At the end of each stop, a lever's heel must land on something solid above a hydraulic damper. That is this part; it also guides the pin that works the damper. Heights are from the damper's shoulder.

- **Damper:** 20 mm diameter, nose M14 x 1, 6 mm high. Its shoulder may take 8 kN.
- **Pin:** 10.97 mm diameter; its lower end moves between 6.5 and 12.8 mm.
- **Heel:** lands at 23 mm, flat from 1.5 to 7 mm behind the axis, 19 mm wide, with up to 6.9 kN.
- **Setting wheel:** 20.05 mm bore, from 3.5 to 12 mm up. Its M3 set screw at 9 mm must turn this part and the damper with it.
- **Keeper plate:** underside at 15 mm, with a round notch of 17 mm diameter. It must hold this part down yet let it turn.

Greased, some dust, two million landings. Make 3,000 a year.

Everything here is round about one axis, so it is turned, from C45. Induction hardening to 50 HRC protects the landing, the bore is ground for the pin, and the outside is blackened.

The foot matches the damper's 20 mm and screws onto its nose until it sits on the shoulder, so the heel's force passes face to face and not through the thread. It goes on with thread locker: otherwise the wheel, turned back, could unscrew the sleeve from the nose instead of turning the damper. The foot ends at 14.5 mm, half a millimetre under the keeper, which holds it but lets it turn.

Above that the sleeve narrows to 16 mm to pass the keeper's notch. With an 11 mm bore it leaves a rim 2.5 mm wide. The heel covers about 31 mm² of it, so 6.9 kN press with some 220 MPa.

The bore starts 9 mm up, above the thread and its core, and guides the pin over up to 14 mm. Two flats, 17 mm apart, take a spanner; the wheel's set screw bears on one of them.

CAD program (build123d, mm):

```python
"""Stop sleeve."""

from build123d import *

STROKE = 30
NOSE_THREAD = (14, 1)
ROOT_R = 0.4  # at the foot of a loaded shoulder
BARREL_H = 91
FLANGE_H = 17.5
SPIGOT_H = 13
FLANGE_TOP = BARREL_H + FLANGE_H
BUFFER_T = 3
BUFFER_SEAT_H = 2
STUD_H = 20
PISTON_TOP = BARREL_H - SPIGOT_H - (BUFFER_T - BUFFER_SEAT_H)
FORK_Z = FLANGE_TOP + STROKE + 1
PIVOT_H = 33.5
PIVOT_Z = FORK_Z + PIVOT_H
KEY_Z = STUD_H + 3
KEY_H = 6.5
HEEL_DROP = 4.5
DAMPER_D = 20
DAMPER_L = 45
NOSE_H = 6
DAMPER_Z = PISTON_TOP + KEY_Z + KEY_H
THRUST_D = 11
SLEEVE_D, SLEEVE_FOOT_H, SLEEVE_THREAD_H, SLEEVE_CORE_H = 16, 14.5, NOSE_H + 1, NOSE_H + 3
SLEEVE_FLATS, SLEEVE_FLAT_Z = 17, 7  # for a spanner, and for the wheel's set screw
SLEEVE_Z = DAMPER_Z + DAMPER_L - NOSE_H
SLEEVE_H = PIVOT_Z - HEEL_DROP - SLEEVE_Z


def half_section(*points):
    """The (radius, z) outline of a turned piece."""
    with BuildSketch(Plane.XZ) as outline:
        with BuildLine():
            Polyline(*points, close=True)
        make_face()
    return outline.sketch


def rims(builder, radius, z):
    """The round edges of a turned piece at that radius and height."""
    return [e for e in builder.edges().filter_by(GeomType.CIRCLE) if abs(e.radius - radius) < 0.01 and abs(e.center().Z - z) < 0.01]


r, foot, bore, nose, core = SLEEVE_D / 2, DAMPER_D / 2, THRUST_D / 2, NOSE_THREAD[0] / 2, (NOSE_THREAD[0] - NOSE_THREAD[1]) / 2
with BuildPart() as sleeve:
    revolve(half_section((nose + 0.3, 0), (foot - 0.3, 0), (foot, 0.3), (foot, SLEEVE_FOOT_H), (r, SLEEVE_FOOT_H), (r, SLEEVE_H - 0.3), (r - 0.3, SLEEVE_H), (bore + 0.3, SLEEVE_H),
                         (bore, SLEEVE_H - 0.3), (bore, SLEEVE_CORE_H), (core, SLEEVE_CORE_H), (core, SLEEVE_THREAD_H), (nose, SLEEVE_THREAD_H), (nose, 0.3)), Axis.Z)
    fillet(rims(sleeve, r, SLEEVE_FOOT_H), ROOT_R)
    with Locations((0, 0, SLEEVE_FLAT_Z)):
        with PolarLocations(SLEEVE_FLATS / 2, 2):
            Box(DAMPER_D, DAMPER_D, SLEEVE_H, align=(Align.MIN, Align.CENTER, Align.MIN), mode=Mode.SUBTRACT)

result = sleeve.part
```
